The floor of a soldering robot's base carries 2.4 kg of electronics and goes in from below. 300 a year. Datum: its middle, x right, y back, top face at z = 0.

- Hangs under two ledges, inner edges at x ±178, M4 threads at x ±187, y ±75 and ±225. Walls stand at x ±200 and y ±245; the bench is 17 below.
- Power supply, M4 threads in its base: x 90/140, y 25/175.
- Circuit board, M3, held 8 above: x -5/70/145, y -185/-85.
- Four drivers, M4 pairs 112 apart in y, centred at x -150/-95, y -85/65.
- Relay, M4: x 88/152, y -45. Fuse block, M4: x 20, y -50/30.
- Two valves, M3 pairs 20 apart in y, centred at x -150/-115, y 185.
- Earth point, M4: (165, 225).
- Everything on top except the supply is fitted from above.
- A fan in the rear wall at x 102 needs an air inlet.

Everything sits on one flat sheet, so it is laser-cut from 2 mm DC01 and powder coated, with no folds. The ledges carry both long edges: 24 N and its own 30 N, spread over the free 356 mm, sag it about 0.5 mm.

Steel holds self-clinching studs and standoffs well. Drivers, relay, fuse block, valves and earth therefore get 4 and 3 mm stud holes, and the board gets 4.2 mm holes for standoffs. Their heads lie flush below, and nuts, or screws for the board, go on from above. Only the supply has threads of its own, so it gets 4.5 mm clearance holes, as do the eight ledge screws. The coating is masked in a 12 mm circle round the earth stud, on the top face, so that the earth terminal bears on bare steel.

The outline is 399 x 489 mm, 0.5 mm short of the walls on every side, so a coated tray still goes in.

Twelve slots of 5 x 50 mm lie at the front left, ahead of the drivers and diagonally opposite the fan. The air then crosses the base.

The model, in CadQuery:

```python
"""Tray."""

import itertools
import cadquery as cq

CLEAR = {3: 3.4, 4: 4.5, 5: 5.5, 6: 6.6}  # ISO 273, medium
CLINCH_HOLE = 4.2  # for M3 self-clinching nuts and standoffs


def pm(half, about=0):
    return about - half, about + half


def row(count, pitch, about=0):
    return tuple(about + (k - (count - 1) / 2) * pitch for k in range(count))


def grid(*axes):
    """Every combination of the given coordinates."""
    return list(itertools.product(*(a if isinstance(a, tuple) else (a,) for a in axes)))


SIDE_L = 490
LEDGE_X = 187
TRAY_T = 2
TRAY_W = 399
TRAY_SCREW_Y = row(4, 150)
SUPPLY_AT = (115, 100)
SUPPLY_SCREWS = grid(pm(25), pm(75))
DRIVER_AT = grid((-150, -95), (-85, 65))
DRIVER_SCREWS = grid(0, pm(56))
BOARD_AT = (70, -135)
BOARD_SCREWS = grid(row(3, 75), pm(50))
RELAY_AT, RELAY_SCREWS = (120, -45), grid(pm(32), 0)
FUSES_AT = (20, -10)
FUSES_SCREWS = grid(0, pm(40))
VALVE_AT, VALVE_SCREWS = grid((-150, -115), 185), grid(0, pm(10))
EARTH_AT, VENT_AT = (165, 225), grid(row(12, 12, -90), -190)


def tray_points(at, screws):
    return [(x + u, y + v) for x, y in (at if isinstance(at, list) else [at]) for u, v in screws]


vents = (
    cq.Workplane("XY")
    .pushPoints(VENT_AT)
    .rect(5, 50)
    .extrude(-TRAY_T)
    .edges("|Z")
    .fillet(2.4)
)

tray = (
    cq.Workplane("XY")
    .rect(TRAY_W, SIDE_L - 1)
    .extrude(-TRAY_T)
    .edges("|Z")
    .fillet(2)
    .cut(vents)
    .pushPoints(grid(pm(LEDGE_X), TRAY_SCREW_Y) + tray_points(SUPPLY_AT, SUPPLY_SCREWS))
    .hole(CLEAR[4])
    .pushPoints(tray_points(BOARD_AT, BOARD_SCREWS))
    .hole(CLINCH_HOLE)
    .pushPoints([
        *tray_points(DRIVER_AT, DRIVER_SCREWS),
        *tray_points(RELAY_AT, RELAY_SCREWS),
        *tray_points(FUSES_AT, FUSES_SCREWS),
        EARTH_AT,
    ])
    .hole(4)
    .pushPoints(tray_points(VALVE_AT, VALVE_SCREWS))
    .hole(3)
)

result = tray
```
